A drone's left aileron needs its lower surface. The datum is the outer wing's root at the leading edge; y runs outboard.

- The wing's opening runs from y 730 to 1,240 mm.
- The hinge line runs from 262 mm aft at y 730 to 196 mm aft at y 1,240, 4 mm above the chord plane.
- The chord is 360 - 118 × (y / 1,315)³ mm. The lower surface lies about 5.5 mm below the chord plane at the hinge line inboard, 5 outboard and 1 at the trailing edge.
- The aileron's spar has its front face 4 mm behind the hinge line; the fixed skin ends 6 mm ahead of it.
- A control horn, 3 mm thick, comes out through this skin from 8 to 38 mm behind the hinge line. Its middle is 94.5 mm along that line from y 730.
- Travel ±20°; air load up to 1.3 kPa.
- 60 a year.

Travel settles the front edge. I end the skin 4 mm behind the hinge line, flush with the spar's face. With the aileron 20° down, the lower edge swings forward almost to the hinge line and still keeps about 6 mm to the fixed skin.

The skin is 507 mm long, so 1.5 mm stays free at each end of the opening. It is 1 mm polycarbonate, formed in a hollow mould that gives the outer surface its curve, then trimmed on a router. At the trailing edge it has a land for the bond to the upper skin.

The horn passes through a slot 4 mm wide, open at the front edge and ending 40 mm behind the hinge line. That leaves 0.5 mm beside the horn and 2 mm behind it, so the horn's load goes into the structure inside and not into the skin's edge. A 3 mm cutter fits the slot.

The part in CadQuery (millimetres):

```python
"""Aileron bottom skin left."""

import math
import cadquery as cq

SKIN = 1
BOND = 0.09  # half of the bond line between two skins
SEAM = 0.3  # between a skin's end and its neighbour
EDGE = SKIN  # half the thickness of a trailing edge
FAR = 2000  # reaches past any piece
LOWER = ((0, 0), (0, 0.055), (0.2, 0.055), (0.6, 0.022), (1, 0))
ROOT_CHORD = 360
TIP_CHORD = 242
HALF_SPAN, BOOM_Y, SADDLE_HALF = 1900, 540, 45
PANEL_Y = BOOM_Y + SADDLE_HALF
PANEL = HALF_SPAN - PANEL_Y
TIP_FLANGE = 2.5
AILERON_SPAN, AILERON_HINGE_X, AILERON_HINGE_Z = (730, 1240), (-262, -196), 4
AILERON_END_GAP = 1.5
AILERON_LINK = 90
SURFACE_GAP = 4
HORN_T = 3
BALL_W = 6
HORN_Y = (BALL_W + HORN_T) / 2
HORN_HEEL = -38
ALL = (-FAR, FAR)


def block(xs, ys, zs, place=cq.Location()):
    """A box between the given limits, in the frame of place."""
    corner = cq.Location((min(xs), min(ys), min(zs)))
    sizes = [abs(b - a) for a, b in (xs, ys, zs)]
    return cq.Workplane(cq.Plane(place * corner)).box(*sizes, centered=False)


def between(pair, share):
    return pair[0] + (pair[1] - pair[0]) * share


def bezier(net, t):
    while len(net) > 1:
        net = [between(pair, t) for pair in zip(net, net[1:])]
    return net[0]


def foil_side(chord, inset=0.0):
    """The lower side of the aerofoil in XZ, nose at the origin: inset inside the outline."""
    net = [cq.Vector(-u * chord, 0, -(v * chord + BOND + EDGE * u)) for u, v in LOWER]
    slopes = [b - a for a, b in zip(net, net[1:])]
    end, low, high = inset - chord, 0.0, 1.0
    for _ in range(30):
        middle = (low + high) / 2
        if bezier(net, middle).x > end:
            low = middle
        else:
            high = middle
    points = []
    for t in (high * k / 12 for k in range(13)):
        way = bezier(slopes, t).normalized()
        points.append(bezier(net, t) + cq.Vector(way.z, 0, -way.x) * inset)
    points[0], points[-1] = cq.Vector(-inset, 0, -BOND), cq.Vector(end, 0, points[-1].z)
    ways = [bezier(slopes, t) * (high * (len(net) - 1)) for t in (0, high)]
    ways[0] = ways[0] * (1 - inset * 0.75 * -net[2].x / slopes[0].z ** 2)  # the nose's radius shrinks by the inset
    return cq.Edge.makeSpline(points, tangents=ways, parameters=[k / 12 for k in range(13)], scale=False)


def foil_skin(chord):
    """The section of one skin, from the parting at the nose to the parting at the trailing edge."""
    outer, inner = (foil_side(chord, inset) for inset in (0, SKIN))
    rim = [outer.endPoint(), cq.Vector(-chord, 0, -BOND), cq.Vector(SKIN - chord, 0, -BOND), inner.endPoint()]
    return cq.Wire.assembleEdges([
        outer,
        *(cq.Edge.makeLine(a, b) for a, b in zip(rim, rim[1:])),
        inner,
        cq.Edge.makeLine(inner.startPoint(), outer.startPoint()),
    ])


def panel_chord(y):
    return ROOT_CHORD - (ROOT_CHORD - TIP_CHORD) * (y / PANEL) ** 3


def panel_skin():
    """A loft along y through the skin's sections."""
    stations = [between((SEAM, PANEL - TIP_FLANGE - SEAM), k / 7) for k in range(8)]
    sections = [foil_skin(panel_chord(y)).moved(cq.Location((0, y, 0))) for y in stations]
    return cq.Workplane(obj=cq.Solid.makeLoft(sections))


AILERON_SWEEP = math.degrees(math.atan2(AILERON_HINGE_X[1] - AILERON_HINGE_X[0], AILERON_SPAN[1] - AILERON_SPAN[0]))
AILERON = cq.Location((AILERON_HINGE_X[0], AILERON_SPAN[0], AILERON_HINGE_Z), (0, 0, 1), -AILERON_SWEEP)
AILERON_SERVO = AILERON * cq.Location((0, AILERON_LINK, 0))
AILERON_ENDS = (AILERON_SPAN[0] + AILERON_END_GAP, AILERON_SPAN[1] - AILERON_END_GAP)

# All that lies behind a line parallel to the hinge, between two stations
behind = block((-300, -SURFACE_GAP), ALL, (-60, 60), AILERON).intersect(block(ALL, AILERON_ENDS, ALL))
horn_slot = block((HORN_HEEL - 2, 0), (HORN_Y - HORN_T / 2 - 0.5, HORN_Y + HORN_T / 2 + 0.5), (-40, 0), AILERON_SERVO)

result = panel_skin().intersect(behind).cut(horn_slot)
```
